Seven side walls a year for a spacecraft's body need an outer face. It is bonded to a 12 mm honeycomb core framed by bars, 20 wide at the sides and 25 at top and bottom, with an equal sheet on the inside. The bay is 1,764 high and 604 wide. From the wall's centre, M4 screws with 9.4 mm flanges stand at x = ±286, y = 0, ±400, ±800, and at y = ±867, x = ±45, ±135, ±225. They seat on the bars, below the outer face, and float 1.1 mm. Reamed 6 mm dowels sit at (±286, ±600) and (±180, ±867), and carry up to 2.4 kN each. In four of the walls a round nose of 20 mm, leaning 9.2 degrees, passes through 318 below the centre; it holds the tip of a folded solar panel on two snubbers, 20 mm square, bonded to the outer face at (±286, -321).

Spread over the short edge, two dowels bring 4.8 kN into two sheets: with 0.5 mm each, 4,800 / (592 x 1.0) = 8 MPa. Strength therefore asks for very little, and 0.5 mm of 6061-T6 does it, cut flat on the laser. The sheet is 592 x 1,762 mm, which leaves 1 mm to each deck and 6 at each side. The 22 screw holes are 12 mm, so that the flanges pass through with their float and clamp the bars; the thin sheet is never squeezed. At the sides this leaves 4 mm of skin outside a hole, backed by the bonded bar. The eight dowel holes are 6.6, clear of the reamer, so the dowels bear in the bars. A 24 mm hole lets the leaning nose through. All seven are cut alike, and where there is no nose the blanket covers the hole.

CAD program (FreeCAD, mm):

```python
"""Wall skin."""

import math
import FreeCAD as App
import Part
from FreeCAD import Vector

CLEAR = {2.5: 2.9, 3: 3.4, 4: 4.5, 5: 5.5, 6: 6.6}  # clearance holes, by thread
DECK_SKIN = 1
DECK_CORE = 30
DECK_T = DECK_CORE + 2 * DECK_SKIN
AFT_UNDER, FORWARD_TOP = 328, 2156
AFT_TOP, FORWARD_UNDER = AFT_UNDER + DECK_T, FORWARD_TOP - DECK_T
BODY_FLATS, BODY_H = 1460, FORWARD_UNDER - AFT_TOP
BLANKET_T = 0.5
WALL_SKIN, WALL_CORE = 0.5, 12
WALL_T = WALL_CORE + 2 * WALL_SKIN
WALL_IN = BODY_FLATS / 2 - BLANKET_T - WALL_T
WALL_GAP = 1
WALL_SEAT = (12, 3)
WALL_W = 592
WALL_H = BODY_H - 2 * WALL_GAP
WALL_MID = (AFT_TOP + FORWARD_UNDER) / 2
STILE = 20
STILE_X, STILE_SCREWS = (WALL_W - STILE) / 2, [400 * k for k in range(-2, 3)]
RAIL_SCREWS, RAIL_SCREW_UP = range(-225, 226, 90), 15  # from the deck
WALL_PIN, STILE_PINS, RAIL_PINS = (6, 20), (-600, 600), (-180, 180)  # dowels, reamed through at assembly, take all shear and lift: 2.4 kN each at most, at 3 g across
WALL_SCREWS, WALL_PINS = (
    [(s * STILE_X, y) for s in (-1, 1) for y in in_stile] + [(x, s * (BODY_H / 2 - RAIL_SCREW_UP)) for s in (-1, 1) for x in in_rail]
    for in_stile, in_rail in ((STILE_SCREWS, RAIL_SCREWS), (STILE_PINS, RAIL_PINS))
)
PANEL_L = 1632
PANEL_ROOT = 930
PANEL_TOP = 2543
PANEL_CORE = 24
PANEL_SKIN = 0.3
PANEL_T = PANEL_CORE + 2 * PANEL_SKIN
PANEL_EDGE = 20
HINGE_R = 965
HINGE_Z = 2492
HINGE_RANGE = 99.2  # folded, a panel's tip lies on the wall's snubbers
HOLD_LEAN = HINGE_RANGE - 90
RELEASE_WAY = 24


def plate(length, width, thickness, *holes):
    """A flat rectangle with holes, each kind given as (spots, diameter)."""
    piece = Part.makeBox(length, width, thickness, Vector(-length / 2, -width / 2, 0))
    drills = [Part.makeCylinder(d / 2, thickness + 2, Vector(x, y, -1)) for spots, d in holes for x, y in spots]
    return piece.cut(drills)


HOLD_SEAT = App.Placement(Vector(HINGE_R, 0, HINGE_Z), App.Rotation(Vector(0, 1, 0), HINGE_RANGE)).multVec(
    Vector(PANEL_ROOT + PANEL_L - PANEL_EDGE / 2 - HINGE_R, 0, PANEL_TOP - PANEL_T - HINGE_Z)
)  # on the back of a folded panel, at its bolt
SNUBBERS = [(s * STILE_X, HOLD_SEAT.z - WALL_MID) for s in (-1, 1)]
SNUBBER_T = HOLD_SEAT.x - WALL_IN - WALL_T
HOLD_WAY = ([(0, SNUBBERS[0][1] + (SNUBBER_T + WALL_T / 2) * math.tan(math.radians(HOLD_LEAN)))], RELEASE_WAY)
screw_hole = WALL_SEAT[0]
way = HOLD_WAY

result = plate(WALL_W, WALL_H, WALL_SKIN, (WALL_SCREWS, screw_hole), (WALL_PINS, CLEAR[WALL_PIN[0]]), way)
Part.show(result)
```
